A wall-hung steel case holds a heavy block of sand-filled epoxy, cast in place and bonded to its walls. If the bond ever lets go, this part must stop the block from sliding down out of the case. It sits on the flat inner face of a 1.5 mm galvanised steel panel, and the resin is poured round it; an iron core lies 59 mm from that face. Two parts share the full 660 N, so each takes 330 N parallel to the panel. We need 4,000 a year.

The part needs a flat to join to the panel and a face that stands square to the load. A folded angle gives both from one small blank. I laser-cut it from 1.5 mm galvanised sheet, the same as the panel, so the two spot weld well, and make one bend of 3 mm inside radius.

Both legs are 20 mm, which leaves 39 mm between the tip and the core. At 50 mm long, the standing leg offers 50 × 18.5 = 925 mm² to the resin, so 330 N presses at only 0.36 MPa. The steel works harder: 330 N at about 9 mm from the root, on a section 50 × 1.5, bends it at about 160 MPa. That is acceptable for a part that only works once the bond has failed. There are no holes, as the resin already surrounds the leg on both sides.

The part in FreeCAD (millimetres):

```python
"""Potting key."""

import math

import FreeCAD as App
import Part
from FreeCAD import Vector

SHEET = 1.5
BEND_R = 3  # inside radius of the case's folds
KEY_L = 50
KEY_LEG = 20


def make_potting_key():
    outer_r = BEND_R + SHEET
    z = -KEY_L / 2

    def bend(radius):
        """Middle point of a fold's arc."""
        d = outer_r - radius * math.sqrt(0.5)
        return Vector(d, d, z)

    # Section of folded sheet
    p1 = Vector(KEY_LEG, 0, z)
    p2 = Vector(outer_r, 0, z)
    p3 = Vector(0, outer_r, z)
    p4 = Vector(0, KEY_LEG, z)
    p5 = Vector(SHEET, KEY_LEG, z)
    p6 = Vector(SHEET, outer_r, z)
    p7 = Vector(outer_r, SHEET, z)
    p8 = Vector(KEY_LEG, SHEET, z)
    section = Part.Wire([
        Part.LineSegment(p1, p2).toShape(),
        Part.Arc(p2, bend(outer_r), p3).toShape(),
        Part.LineSegment(p3, p4).toShape(),
        Part.LineSegment(p4, p5).toShape(),
        Part.LineSegment(p5, p6).toShape(),
        Part.Arc(p6, bend(BEND_R), p7).toShape(),
        Part.LineSegment(p7, p8).toShape(),
        Part.LineSegment(p8, p1).toShape(),
    ])
    return Part.Face(section).extrude(Vector(0, 0, KEY_L))


result = make_potting_key()
Part.show(result)
```
